Please design the support for a rotor mast's upper bearing. It also carries the swashplate controls.

Datum: mast axis, at the tops of two 8 mm walls. These stand at X ±84, with M4 threads at Y ±14. The bearing is 15 × 32 × 9 mm, its lower face 5 mm below datum. A flanged sleeve above has a 2 mm pilot that holds the bearing's outer ring down, and three M3 screws at radius 19.5, at 65°, 185° and 305°.

On top stand three servo brackets, 120° apart, screwed from below. The first has M3 threads at X −26.5, Y 28 and 48. A guide has M3 threads at X −57, Y ±5. A 26 mm drive hub turns below, up to 9 mm under datum.

Belt and rotor put up to 600 N sideways on the bearing; lift goes elsewhere. 80 a year, outdoors.

The bearing's top is 4 mm above the walls and the sleeve's pilot needs 2 mm more, so the plate's top face comes at 6 mm. That makes a 6 mm plate lying straight on the walls.

Six millimetres cannot hold a 9 mm bearing, so a 46 mm boss hangs below. Its seat is 11 mm deep, with a 2.5 mm lip under the outer ring, and ends 1.5 mm above the turning hub. The seat is 31.98 mm, a light press, which leaves the bearing no play.

The outline follows the holes. It is 40 mm wide at the walls and spreads to 110 mm behind the mast, where two servo brackets stand. Three 24 × 13 mm slots go through it. The sleeve's threads run down through the boss.

I mill it from 6061-T6. Seat and bracket holes are cut in one setting, so the controls stay true to the mast.

The part in CadQuery (millimetres):

```python
"""Mast plate."""

import math
import cadquery as cq

SIDES = (1, -1)
CLEAR = {3: 3.4, 4: 4.5, 5: 5.5, 6: 6.6}         # clearance holes
LEAD_IN = 0.4
PRESS = 0.02
BALL_HALF = 5
SERVO_R = 46
SERVO_AZIMUTHS = (90, 210, 330)
HORN = 20
SERVO_FLANGE = 11
HORN_FACE, BRACKET_T, BRACKET_FEET = 6.5, 8, (2, 22)
GUIDE_X = -57
GUIDE_FEET = 5
SLEEVE_BOLTS = 19.5
MAST_BEARING = (15, 32, 9)
UPPER_BEARING_Z = 103
WALL_X = 84
WALL_T = 8
WALL_TOP = 108
WALL_BOLTS = 14
MAST_PLATE_T = 6
UPPER_SEAT = MAST_BEARING[1] - PRESS
PLATE_Z = WALL_TOP + MAST_PLATE_T                # top of the mast plate
BRACKET_V = BALL_HALF + HORN_FACE + SERVO_FLANGE     # from a servo link to its servo's seat


def polar(r, angle):
    return r * math.cos(math.radians(angle)), r * math.sin(math.radians(angle))


def turned(x, y, angle):
    """The point (x, y) turned about the origin."""
    c, s = polar(1, angle)
    return x * c - y * s, x * s + y * c


def outline(corners, thickness):
    """A plate below z = 0 inside corners (x, y, radius)."""
    plate = cq.Workplane("XY").polyline([(x, y) for x, y, _ in corners]).close().extrude(-thickness)
    for x, y, r in corners:
        plate = plate.edges(cq.selectors.NearestToPointSelector((x, y, -thickness / 2))).fillet(r)
    return plate


SLEEVE_HOLES = [polar(SLEEVE_BOLTS, a - 25) for a in SERVO_AZIMUTHS]
BRACKET_HOLES = [turned(SERVO_R - HORN + x, BRACKET_V + BRACKET_T / 2, a) for a in SERVO_AZIMUTHS for x in BRACKET_FEET]


def make_mast_plate():
    """Upper bearing block; origin in its top face."""
    end, seat = WALL_X + WALL_T / 2 + 1, PLATE_Z - UPPER_BEARING_Z
    half = [(end, 20, 4), (62, 20, 20), (10, 27, 12), (-18, 55, 6), (-35, 55, 6), (-44, 20, 10), (-end, 20, 4)]
    plate = outline(half + [(x, -y, r) for x, y, r in half[::-1]], MAST_PLATE_T)
    plate = plate.cut(
        cq.Workplane("XY")
        .pushPoints([(69, 0), (-71, 0), (-38, 0)])
        .slot2D(24, 13, 90)
        .extrude(-MAST_PLATE_T)
    )
    plate = plate.union(cq.Workplane("XY").circle(23).extrude(-(seat + 2.5)))
    plate = (
        plate.pushPoints([(0, 0)])
        .cboreHole(MAST_BEARING[1] - 5, UPPER_SEAT, seat)
        .edges(cq.selectors.NearestToPointSelector((0, 0, 0)))
        .chamfer(LEAD_IN)
    )
    return (
        plate.rarray(2 * WALL_X, 2 * WALL_BOLTS, 2, 2)
        .hole(CLEAR[4])
        .pushPoints(BRACKET_HOLES + [(GUIDE_X, s * GUIDE_FEET) for s in SIDES])
        .hole(CLEAR[3])
        .pushPoints(SLEEVE_HOLES)
        .hole(3)
    )


result = make_mast_plate()
```
